Along each side of an outdoor vehicle's deck, a folded sheet edge hangs beside a welded tube, and the gap between them must be closed.

- The gap is nominally 3 mm, but welding leaves the tube a little out of place.
- The tube's outer face is 1,942 mm long and 60 mm high, with 8 mm corner radii. The sheet edge covers its whole height.
- Six M6 screws cross the gap 18 mm below the face's centre line, at 183, 549 and 915 mm either side of the middle.
- The filler stays on the tube when the deck is lifted off, and stops rattle and spray.
- 100 are needed a year.

The gap varies, so the filler has to be soft and thicker than the gap. I take a 4 mm foam strip. At the nominal 3 mm it is squeezed by a quarter, and it still touches both sides if the gap opens to nearly 4.

The strip is 52 mm wide. That covers the tube's flat and leaves foam below the screws, whose holes end 4 mm from the lower edge. It is 1,922 mm long, so it stops 10 mm short of each end of the tube and can't foul the corners. The six holes are 8 mm, so an M6 screw doesn't catch and drag the foam as it turns.

It is glued to the tube and so stays there. For 100 strips a year a cutting die isn't worth its price; the outline and holes are laser-cut from sheet.

CAD program (FreeCAD, mm):

```python
"""Deck gasket."""

import math
import FreeCAD as App
import Part
from FreeCAD import Vector

DECK_L = 2200
DECK_W = 1624
DECK_TOP = 1117
DECK_T = 3
CUT_X, CUT_Y = 306, 126
CUT_ANGLE = math.degrees(math.atan2(CUT_Y, CUT_X))
DECK_SCREW_Z = 1066
DECK_SCREW_PITCH = 366
DECK_PLAY = 3
GASKET_T = 4
GASKET_W = 52
SKIN_T = 2
BEARER_H = 60
GRID_Z = DECK_TOP - DECK_T - BEARER_H
GRID_X = DECK_W / 2 - DECK_T - DECK_PLAY


def sin(degrees):
    return math.sin(math.radians(degrees))


def cos(degrees):
    return math.cos(math.radians(degrees))


def tan(degrees):
    return math.tan(math.radians(degrees))


def inset_corner(inset):
    """Where the front and the cut corner of the deck's outline meet, so far inside it."""
    return Vector(DECK_W / 2 - CUT_X - inset * tan(CUT_ANGLE / 2), inset - DECK_L / 2, 0)


CUT_WAY = Vector(cos(CUT_ANGLE), sin(CUT_ANGLE), 0)
DECK_SIDE_SCREWS = [Vector(DECK_W / 2, (k - 2.5) * DECK_SCREW_PITCH, DECK_SCREW_Z) for k in range(6)]
GRID_MID = GRID_Z + BEARER_H / 2
GRID_NEAR = inset_corner(DECK_T + SKIN_T)
GRID_FAR = GRID_NEAR + CUT_WAY * ((GRID_X - GRID_NEAR.x) / cos(CUT_ANGLE))

length = -2 * GRID_FAR.y - 20
gasket = Part.makeBox(length, GASKET_W, GASKET_T, Vector(-length / 2, -GASKET_W / 2, 0))
# The gasket lies flat: its x runs along the deck's y, its y along the deck's z
holes = [Part.makeCylinder(4, GASKET_T + 2, Vector(p.y, p.z - GRID_MID, -1)) for p in DECK_SIDE_SCREWS]
gasket = gasket.cut(holes)

result = gasket
Part.show(result)
```
